Front housing of a benchtop pipetting robot: wet deck, keypad mount and cover of the main board. Datum: front left corner on the bench; x right, y back, z up, in mm.

- Surrounds a floor plate (x 4 to 356, from y 4, top at z 8).
- M4 screws from below: at plate level at (18, 18), (18, 170), (192, 88); on 40 mm posts at (216, 48), (344, 48), (216, 178).
- Reservoirs stand round (149, 101), located by 2 mm pads within x 108 to 201, y 20 to 182.
- A plate carrier passes over everything from y 30 back at z 69.
- The carrier's drive stands behind y 197 and needs the top open there; its motor's 5 mm shaft reaches forward to y 194, at x 30, z 55.
- Board at x 237 to 356, y 90 to 190: sockets to z 26, leads to z 53.
- USB-B and barrel sockets face the right side at y 143.5 and 178.5, z 21.
- Keypad 136 x 25.4 x 3, tilted to the user, its plug behind it.
- Name label 76 x 22 on the front, centred at x 311.5, z 28.
- Rear cover joins at y 247 and lies over this housing's top from y 190, with a slot for the carrier at x 82 to 351.
- Drips, disinfectant.
- 400 a year.

The board's leads reach z 53, too high for a deck that must leave room for reservoirs under the carrier. So the base has two levels: a deck at 22 and, from x = 201, a platform at 62, which still clears the carrier by 7 mm.

Injection-moulded ABS gives both levels, the bosses and the keypad's well in one piece without a joint between them for liquid to enter. Walls are 3.5 mm with 0.6° draft, but 3 mm under the keypad, 2.8 behind the label and 1.5 over the motor's shaft. Ribs under the deck reach down to the floor plate, so what stands on the deck is carried there. The bosses' holes for heat-set inserts are 5.6 mm, which suits the usual M4 insert and leaves 2.1 mm of wall round it. A 5 mm hole would be about 0.6 too narrow: the insert would have to melt away 0.3 mm more all round, and could swell or split the boss. Before the mould is cut, its six pins must be checked against the data sheet of the insert that is bought, and take its size if that differs. Inside corners where deck and platform meet have a 1.75 mm radius, with the hidden side rounded by one wall more to keep the thickness even.

The front of the platform slopes 15 mm in 30 for the keypad. Its well is 3.25 mm deep, which sets the film a quarter millimetre below the surface. The well's floor is open for the plug; the keypad's board, bonded all over to that floor, seals the opening. A ledge behind the deck carries a sill, 1.5 mm at its highest, against puddles. The rear seam leans 3° so that the mould shuts on it.

CAD program (build123d, mm):

```python
"""Base."""

import functools
import math
from build123d import *

BACK = (0, 1, 0)
LEFT = (-1, 0, 0)
RIGHT = (1, 0, 0)
CUT = Mode.SUBTRACT
PLATE = 3.04
SHEET = 1.52
TOWER_X, ROW_Y = 149, 101  # the middle of the row of tips
FOOT_H = 5
FLOOR = FOOT_H + PLATE
WALL = 3.5
DRAFT = 0.6
SHUT_OFF = 3  # lean of the rear seam, along which the halves of the mould shut on each other
WIDTH = 360
BASE_BACK = 247
DECK_Z = 22
PLATFORM_Z = 62
PLATFORM_X, LEDGE_Y, LEDGE_BACK = 201, 186.5, 196.5
BASE_R = 6
LEDGE_R = 3
INNER_R = 1
COVE_R = WALL / 2  # in the corner between two walls, whose other side is rounded by one wall more
SLOPE_Z, SLOPE_RUN = 47, 30
SLOPE = math.degrees(math.atan2(PLATFORM_Z - SLOPE_Z, SLOPE_RUN))
SLOT_LEFT = 82
SLOT_RIGHT = 351
SILL = [(190, 0.5), (193, 1.5)]  # front and height of the sill's two steps, in the rear cover's slot for the carrier
LOCATOR_H, LOCATOR_ROUND, SIDE_LOCATOR_R = 2, 0.7, 11
LABEL_X = 311.5
LABEL_Z = 28
LABEL_W = 77
LABEL_H = 23
LABEL_FLOOR = 0.9
USB_Y, JACK_Y = 143.5, 178.5
BOSS_D, INSERT_D, INSERT_L = 10, 5.6, 6  # bosses, and their holes for the usual M4 heat-set inserts
DECK_BOSSES = [(18, 18), (18, 170), (192, 88)]
POSTS = {40: [(216, 48), (344, 48), (216, 178)], 60: [(72, 270), (344, 270), (236, 254)], 90: [(TOWER_X - 36, 329), (TOWER_X + 36, 329)]}  # by length
KEYPAD = Pos(280.5, 0, SLOPE_Z) * Rot(SLOPE, 0, 0) * Pos(0, 16.3, 0)
FILM_W = 136
FILM_H = 25.4
FILM_SEAT = 0.5
KEY_H = 0.3
SWITCH_H, SWITCH_SOLDER, KEY_PLAY = 1.9, 0.05, 0.1  # C&K KMR2; the play takes up the scatter of switch, spacer and embossing
KEY_SPACER_T = SWITCH_H + SWITCH_SOLDER + KEY_PLAY - KEY_H
KEY_BOARD_T = 1
KEY_SOCKET = (-3.5, 1)
X_MOTOR_X = 30
SHAFT_RELIEF_W, SHAFT_RELIEF_Y, SHAFT_RELIEF_ROOF = 14, 191, 1.5  # under the base's ledge; the shaft's end keeps 2.7 from it
BOARD_T = 1.6
STANDOFF_L = 10
BOARD_Z = FOOT_H - SHEET + STANDOFF_L
USB_H = 11
JACK_AXIS = 6.4
FILM_AT = KEYPAD * Pos(0, 0, -FILM_SEAT)
KEY_SPACER_AT = FILM_AT * Pos(0, 0, -KEY_SPACER_T)
KEY_BOARD_AT = KEY_SPACER_AT * Pos(0, 0, -KEY_BOARD_T)


def moved(at, point):
    return tuple(round(v, 4) for v in (at * Pos(*point)).position)


def rounded(corners):
    """For each corner (point, radius) of a line: where its arc starts, its middle, and where it ends."""
    arcs = []
    for k, (point, r) in enumerate(corners):
        a, b = ((corners[j % len(corners)][0] - point).normalized() for j in (k - 1, k + 1))
        half = math.radians(a.get_angle(b)) / 2
        reach = r / math.tan(half) if r else 0
        arcs.append((point + a * reach, point + (a + b).normalized() * (r / math.sin(half) - r) if r else point, point + b * reach))
    return arcs


def shape(*corners):
    """A flat face through corners (x, y) or (x, y, radius)."""
    if sum(a[0] * b[1] - a[1] * b[0] for a, b in zip(corners, corners[1:] + corners[:1])) < 0:
        corners = corners[::-1]
    arcs, edges = rounded([(Vector(*c[:2]), c[2] if len(c) > 2 else 0) for c in corners]), []
    for arc, following in zip(arcs, arcs[1:] + arcs[:1]):
        if (arc[0] - arc[2]).length > 1e-6:
            edges.append(Edge.make_three_point_arc(*arc))
        if (arc[2] - following[0]).length > 1e-6:
            edges.append(Edge.make_line(arc[2], following[0]))
    return Face(Wire(edges))


def oblong(x0, x1, y0, y1, r=0):
    return shape((x0, y0, r), (x1, y0, r), (x1, y1, r), (x0, y1, r))


def disc(d, x=0, y=0):
    return Face(Wire.make_circle(d / 2, Plane((x, y, 0))))


def rise(face, z0, z1, taper=0, mode=Mode.ADD):
    """Extrudes a face in x and y from z0 to z1; with a taper it narrows toward z1."""
    extrude(Pos(0, 0, z0) * (face if z1 > z0 else -face), abs(z1 - z0), taper=taper, mode=mode)


def rim(part, axis, index):
    """The outer edges of a part's first (0) or last (-1) faces along an axis."""
    return [e for f in part.faces().filter_by(axis).group_by(axis)[index] for e in f.outer_wire().edges()]


def bosses(points, roof, end, d=BOSS_D):
    """Takes bosses for heat-set inserts out of a housing's room."""
    for x, y in points:
        rise(disc(d, x, y), roof, end, DRAFT, CUT)
        rise(disc(INSERT_D, x, y), end, end + INSERT_L)
        rise(disc(INSERT_D, x, y), end + INSERT_L, roof, DRAFT)


def keypad_plan(half, front, back, depth, r):
    """A rectangle of the keypad's plane, seen along the mould's pull."""
    (x0, y0, _), (x1, y1, _) = moved(KEYPAD, (-half, front, -depth)), moved(KEYPAD, (half, back, -depth))
    return oblong(x0, x1, y0, y1, r)


def keypad_well(plan, depth):
    with BuildPart() as well:
        rise(plan, PLATFORM_Z + 1, SLOPE_Z - 12, DRAFT)
        split(bisect_by=Plane(KEYPAD).offset(-depth), keep=Keep.TOP)
    return well.part


def step_plan(inset, back):
    r = BASE_R - inset
    return shape((PLATFORM_X + inset, inset, r), (WIDTH - inset, inset, r), (WIDTH - inset, back), (inset, back), (inset, LEDGE_Y + inset, LEDGE_R), (PLATFORM_X + inset, LEDGE_Y + inset, 3 + inset))


def deck_round(back):
    """Under the cove between the deck and the step. It keeps the wall even, and runs out toward the deck's edges"""
    roof, r, edge = DECK_Z - WALL, COVE_R + WALL, WALL + 2 * INNER_R
    with BuildPart() as corner:
        rise(oblong(-2 * r, WIDTH + 2 * r, -2 * r, back + 2 * r), FOOT_H, roof)
        rise(step_plan(WALL, back), FOOT_H, roof + 2 * r, DRAFT)
        fillet(edges(Select.NEW).group_by(Axis.Z)[-1], r)
        rise(oblong(edge, PLATFORM_X + 3 * r, edge, LEDGE_Y + 3 * r), roof, roof + r, 45, Mode.INTERSECT)
    return corner.part


def base_step(inset, back):
    """The platform with its keypad slope, and the ledge behind the deck."""
    with BuildPart() as step:
        rise(step_plan(inset, back), FOOT_H, PLATFORM_Z - inset, DRAFT)
        split(bisect_by=Plane(KEYPAD).offset(-inset), keep=Keep.BOTTOM)
        tops = [f for f in step.faces() if f.normal_at().Z > 0.5]
        fillet([e for f in tops for e in f.edges() if e.center().Y < back - 2 and sum(e in g.edges() for g in tops) == 1], INNER_R if inset else 1.2)
    return step.part


def reservoir_locators():
    """Outlines of the low pads that place the 10, 25 and 100 ml reservoirs, and of the hollows under them."""
    pads, hollows = [], []
    for s in (-1, 1):
        half = [(41, 80.5, 6), (41, 66, 3), (26, 66, 3), (26, 77, 8)]
        pads.append(shape(*[(x, s * y, r) for x, y, r in half], *[(-x, s * y, r) for x, y, r in half[::-1]]))
        for k in (-1, 1):
            pads.append(shape((k * 5, 26, 1.5), (k * 21.5, 26, 1.5), (k * 21.5, 42, 2), (k * 13, 51, 2), (k * 5, 51, 1.5)) if s > 0 else shape((k * 5, -26, 1.5), (k * 21.5, -26, 1.5), (k * 21.5, -54, 8), (k * 5, -54, 1.5)))
            hollows += [oblong(k * 28, k * 39, s * 68, s * 78.5, 3.5), shape((k * 7, s * 28, 1), (k * 19.5, s * 28, 1), (k * 19.5, s * (41 if s > 0 else 47), 1), (k * 12.5, s * (49 if s > 0 else 52), 1), (k * 7, s * (49 if s > 0 else 52), 1))]
    pads.append(disc(2 * SIDE_LOCATOR_R, PLATFORM_X - TOWER_X))
    hollows.append(disc(2 * SIDE_LOCATOR_R - 4, PLATFORM_X - TOWER_X))
    return [[Pos(TOWER_X, ROW_Y) * face for face in faces] for faces in (pads, hollows)]


WELL_DEPTH = FILM_SEAT + KEY_SPACER_T + KEY_BOARD_T


@functools.cache
def base_skin():
    with BuildPart() as skin:
        rise(shape((0, 0, BASE_R), (WIDTH, 0, BASE_R), (WIDTH, BASE_BACK), (0, BASE_BACK)), FOOT_H, DECK_Z, DRAFT)
        fillet([e for e in rim(skin, Axis.Z, -1) if e.center().Y < BASE_BACK - 2], 1)
        add(base_step(0, BASE_BACK))
        fillet(edges(Select.NEW), COVE_R)
        split(bisect_by=Plane(Pos(0, BASE_BACK, FOOT_H) * Rot(90 + SHUT_OFF, 0, 0)), keep=Keep.TOP)
        for pad in reservoir_locators()[0]:
            with BuildPart():
                rise(pad, DECK_Z, DECK_Z + LOCATOR_H, 10)
                fillet(edges().group_by(Axis.Z)[-1], LOCATOR_ROUND)
        for front, height in SILL:
            rise(oblong(SLOT_LEFT + 1, SLOT_RIGHT - 1, front, LEDGE_BACK + 2), PLATFORM_Z, PLATFORM_Z + height, 10)
        add(keypad_well(keypad_plan(FILM_W / 2 + 0.4, -FILM_H / 2 - 0.2, FILM_H / 2 + 0.9, 0, 2), WELL_DEPTH), mode=CUT)
    return skin.part


@functools.cache
def base_room():
    """All that the base's core forms"""
    roof, behind = DECK_Z - WALL, BASE_BACK + 5
    with BuildPart() as room:
        rise(shape((WALL, WALL, BASE_R - WALL), (WIDTH - WALL, WALL, BASE_R - WALL), (WIDTH - WALL, behind), (WALL, behind)), FOOT_H, roof, DRAFT)
        fillet([e for e in rim(room, Axis.Z, -1) if e.center().Y < behind - 2], INNER_R)
        add(base_step(WALL, behind))
        add(deck_round(behind))
        rise(oblong(WALL, WIDTH - WALL, LEDGE_BACK - 0.6, behind), FOOT_H, PLATFORM_Z + SILL[-1][1] + 1, DRAFT)
        rise(oblong(X_MOTOR_X - SHAFT_RELIEF_W / 2, X_MOTOR_X + SHAFT_RELIEF_W / 2, SHAFT_RELIEF_Y, behind, 2), PLATFORM_Z - 2 * WALL, PLATFORM_Z - SHAFT_RELIEF_ROOF, 3)
        add(keypad_well(keypad_plan(FILM_W / 2 + 3.5, -FILM_H / 2 - 2.5, FILM_H / 2 + 4.3, 0, 4), WELL_DEPTH + 3), mode=CUT)
        fillet(edges(Select.NEW).filter_by(Axis.X).sort_by(Axis.Y)[0], COVE_R)
        x, y, _ = moved(KEY_BOARD_AT, KEY_SOCKET)
        rise(oblong(x - 16, x + 16, y - 5.5, y + 5.5, 2), SLOPE_Z - 12, PLATFORM_Z, DRAFT)
        for hollow in reservoir_locators()[1]:
            rise(hollow, roof, roof + LOCATOR_H, 10)
        for rib in (oblong(2, PLATFORM_X, ROW_Y - 1, ROW_Y + 1), oblong(49, 51, 2, LEDGE_Y), oblong(99, 101, 2, LEDGE_Y)):
            rise(rib, DECK_Z, FLOOR, DRAFT, CUT)
        for rib in (oblong(PLATFORM_X + 2, WIDTH - 2, y - 1, y + 1) for y in (80, 130)):
            rise(rib, PLATFORM_Z - WALL, PLATFORM_Z - WALL - 9, DRAFT, CUT)
        bosses(DECK_BOSSES, roof, FLOOR)
        bosses(POSTS[40], PLATFORM_Z - WALL, FLOOR + 40)
    return room.part


@functools.cache
def base_ports():
    """The mouths for a USB-B plug and a 5.5 x 2.5 barrel plug."""
    usb_z, jack_z = BOARD_Z + BOARD_T + USB_H / 2, BOARD_Z + BOARD_T + JACK_AXIS
    with BuildPart() as ports:
        for plane, mouth, throat in ((Plane((WIDTH, USB_Y, usb_z), BACK, LEFT), oblong(-9.5, 9.5, -9.5, 9.5, 3.5), oblong(-7, 7, -7, 7, 1)), (Plane((WIDTH, JACK_Y, jack_z), BACK, LEFT), disc(16.5), disc(11.5))):
            extrude(plane * mouth, 2.2, taper=50)
            extrude(plane * throat, WALL + 1, taper=1)
    return ports.part


@functools.cache
def label_recess():
    with BuildPart() as recess:
        extrude(Plane((LABEL_X, 0, LABEL_Z), RIGHT, BACK) * oblong(-LABEL_W / 2, LABEL_W / 2, -LABEL_H / 2, LABEL_H / 2, 3), LABEL_FLOOR, taper=10)
    return recess.part


with BuildPart() as base:
    add(base_skin())
    add(base_room(), mode=CUT)
    add(base_ports(), mode=CUT)
    add(label_recess(), mode=CUT)

result = base.part
```
